Each of the four arms on a small aircraft is screwed to its frame from outside, through the cabin's skin. Design the inner ring that those screws enter. Eight a year.

Centre everything on the arm's axis. Outside lie the arm's 2.5 mm steel flange, 180 mm across with twelve holes for M6 on a 160 mm circle, the first on the level axis, and 0.8 mm of skin. The screws are M6 × 10. Inside, the ring is welded to an aluminium 6061 block, which is later hardened with it. The block's face is 65 mm square; at the two front arms it runs on to 72 mm below the axis. The arm's 50 mm tube passes through the middle and has its own bearing in the block.

The screws pass on 0.62 kN m of torsion and up to 0.9 kN of pull, but no bending. Nobody can reach behind the ring with a spanner.

With no access for nuts, the ring itself is tapped. Of a 10 mm screw, 6.7 mm remain below flange and skin, so 6 mm of aluminium uses the whole reach and gives a thread as long as its diameter. The load is light: 0.62 kN m over twelve screws at 80 mm is 650 N each.

It is laser-cut from 6061 plate, which welds to the block and hardens with it to T6. The threads are drilled and tapped in a jig. The outside is 176 mm, 2 mm inside the arm's flange all round, with 5 mm of metal beyond each thread. The 52 mm bore clears the tube, so that only the block's bearing guides it.

Eight 28 mm holes on a 114 mm circle lighten the ring. They are turned 22.5° so that they miss the square block's corners, and keep about 6 mm from its sides for the weld. At the front arms, two of them lie partly over the longer block and interrupt the weld there.

The part in FreeCAD (millimetres):

```python
"""Socket flange."""

import math
import FreeCAD as App
import Part
from FreeCAD import Vector

ARM_D = 50
ROOT_D = 180
ROOT_PCD = 160
ROOT_SCREWS = 12
SOCKET_FLANGE_T = 6
SOCKET_LEAD_IN = 1


def ring(d, bore, t):
    return Part.makeCylinder(d / 2, t).cut(Part.makeCylinder(bore / 2, t))


def polar_holes(r, pitch_r, count, t, start=0):
    holes = []
    for i in range(count):
        angle = math.radians(start + i * 360 / count)
        centre = Vector(pitch_r * math.cos(angle), pitch_r * math.sin(angle), 0)
        holes.append(Part.makeCylinder(r, t, centre))
    return holes


def socket_flange_sheet():
    t = SOCKET_FLANGE_T
    sheet = ring(ROOT_D - 4, ARM_D + 2 * SOCKET_LEAD_IN, t)
    holes = polar_holes(3, ROOT_PCD / 2, ROOT_SCREWS, t)
    holes += polar_holes(14, 57, 8, t, 22.5)
    return sheet.cut(Part.makeCompound(holes))


result = socket_flange_sheet()
Part.show(result)
```
